In a toy robot the end axles stand 15° off the other shafts. This gear drives such an axle from a straight pinion. Distances run along the axle from the middle of the mesh, outboard positive.
- Pinion: nylon, 18 teeth, module 0.5, 20°, its axis 15° off; the gear needs 44 teeth.
- Steel axle: 3.0 mm and knurled from -1.8 mm to a collar face at 1.1 mm; tapering to 2.0 mm at -2.8 mm, and 2.0 mm further inboard. The gear goes on from that end.
- A bearing's flange lies at -5.3 mm; the gear must take the axle's inward thrust, 20 N, to it.
- Another gear's rim comes within 2.9 mm of the axis at -3.0 mm, and 3.4 mm at -1.5 mm.
- 75 mN m when the wheel is held.
- 120,000 a year.

A plain spur gear would touch the tilted pinion only at one edge of its teeth. I lay the 44 teeth on a 15° cone instead, larger outboard, so that they bear across their 1.8 mm width. A mould makes a cone as easily as a cylinder, and acetal suits the nylon pinion.

The hub has to reach the bearing past the other gear's rim. It starts at 5.4 mm across, narrows over 2 mm to 4.4 mm, and runs on as a spacer. That leaves about 0.75 mm to the rim. It ends at -5.1 mm, 0.2 mm short of the flange, and bears there when the wheel is pushed.

The bore is stepped like the axle: 2.97 mm on the knurl, for a press fit up to the collar, then a cone, then 2.1 mm round the thin end. The cone starts 0.2 mm beyond the axle's shoulder, so the gear stops on the collar and not on the taper.

The model, in FreeCAD:

```python
"""Orange gear."""

import FreeCAD as App
import Part
from FreeCAD import Vector
from math import acos, atan, cos, degrees, pi, radians, sin, tan

DRAFT = 1
LEAD_IN = 0.3
FLOAT = 0.2  # at each end of a gear
MODULE, PRESSURE, BACKLASH = 0.5, 20, 0.08
WHEEL_TEETH = 44
AXLE_FACE = 1.8
AXLE_BORE = 2.97  # 1% under the knurled seat; the knurl's crests carry the torque
ORANGE_HUB_D = 5.4
SPACER_D = 4.4
SPACER_BORE = 2.1
SPACER_CONE = 2
DIMPLES, DIMPLE_D, DIMPLE_CIRCLE_R, DIMPLE_DEPTH = 6, 2.6, 6.3, 0.3
PIVOT_LENGTH = 7.2
STEP_LENGTH = 1
COLLAR = 0.9
EYELET_FLANGE = 0.3
SPLAY = 15
OUTER_HANGER_Z = 2.2
INNER_HANGER_Z = -5.6
INNER_HANGER_T = 2
INNER_HANGER_BOSS = 2.4
END_TIP_Z = INNER_HANGER_Z - INNER_HANGER_T - INNER_HANGER_BOSS


def polar(r, angle, z):
    return Vector(r * cos(radians(angle)), r * sin(radians(angle)), z)


def teeth(count, shift, cone, z):
    """Involute outline with a tooth on +x, at height z: a section of a gear that is cut on that cone angle."""
    pressure = atan(tan(radians(PRESSURE)) * cos(radians(cone)))
    pitch_r, depth = MODULE * count / 2, MODULE / cos(radians(cone))
    base_r = pitch_r * cos(pressure)
    root_r = pitch_r + MODULE * shift - 1.25 * depth
    tip_r = pitch_r + MODULE * shift + depth
    thickness = MODULE * (pi / 2 + 2 * shift * tan(pressure)) - BACKLASH / 2

    def involute(r):
        roll = acos(min(base_r / r, 1))
        return tan(roll) - roll

    def half(r):
        return degrees(thickness / (2 * pitch_r) + involute(pitch_r) - involute(r))

    flank = [root_r, (root_r + tip_r) / 2, tip_r]
    edges = []
    for k in range(count):
        at = 360 * k / count
        rise = [polar(r, at - half(r), z) for r in flank]
        fall = [polar(r, at + half(r), z) for r in reversed(flank)]
        following = polar(root_r, at + 360 / count - half(root_r), z)
        edges += [
            Part.Arc(*rise).toShape(),
            Part.LineSegment(rise[-1], fall[0]).toShape(),
            Part.Arc(*fall).toShape(),
            Part.LineSegment(fall[-1], following).toShape(),
        ]
    return Part.Wire(edges)


def boss(d, start, end):
    """A drafted boss along z."""
    length = abs(end - start)
    return Part.makeCone(d / 2, d / 2 - length * tan(radians(DRAFT)), length, Vector(0, 0, start), Vector(0, 0, end - start))


def dimples():
    return [
        Part.makeCylinder(DIMPLE_D / 2, DIMPLE_DEPTH, polar(DIMPLE_CIRCLE_R, 360 * k / DIMPLES, AXLE_FACE / 2 - DIMPLE_DEPTH))
        for k in range(DIMPLES)
    ]


ORANGE_HUB = (INNER_HANGER_Z + EYELET_FLANGE + FLOAT, OUTER_HANGER_Z - FLOAT - COLLAR)
SHOULDER = PIVOT_LENGTH + STEP_LENGTH


def make_orange_gear():
    """Its teeth lie on a cone of the splay angle, so that they run true on a straight pinion. Its hub runs on over the pivot as a spacer."""
    back, step = -AXLE_FACE / 2, END_TIP_Z + SHOULDER - FLOAT
    down = Vector(0, 0, -1)
    sections = [teeth(WHEEL_TEETH, z * tan(radians(SPLAY)) / MODULE, SPLAY, z) for z in (back, -back)]
    gear = Part.makeLoft(sections, True, True)
    gear = gear.fuse(Part.makeCone(ORANGE_HUB_D / 2, SPACER_D / 2, SPACER_CONE, Vector(0, 0, back), down))
    gear = gear.fuse(boss(SPACER_D, back - SPACER_CONE, ORANGE_HUB[0]))
    gear = gear.fuse(boss(ORANGE_HUB_D, -back, ORANGE_HUB[1]))
    for dimple in dimples():
        gear = gear.cut(dimple)

    # axle bore with its lead-in
    gear = gear.cut(Part.makeCylinder(AXLE_BORE / 2, ORANGE_HUB[1] - step, Vector(0, 0, step)))
    gear = gear.cut(Part.makeCone(AXLE_BORE / 2 + LEAD_IN, AXLE_BORE / 2, LEAD_IN, Vector(0, 0, ORANGE_HUB[1]), down))

    # step down to the spacer bore
    gear = gear.cut(Part.makeCone(AXLE_BORE / 2, SPACER_BORE / 2, STEP_LENGTH, Vector(0, 0, step), down))
    gear = gear.cut(Part.makeCylinder(SPACER_BORE / 2, step - STEP_LENGTH - ORANGE_HUB[0], Vector(0, 0, ORANGE_HUB[0])))
    return gear


result = make_orange_gear()
Part.show(result)
```
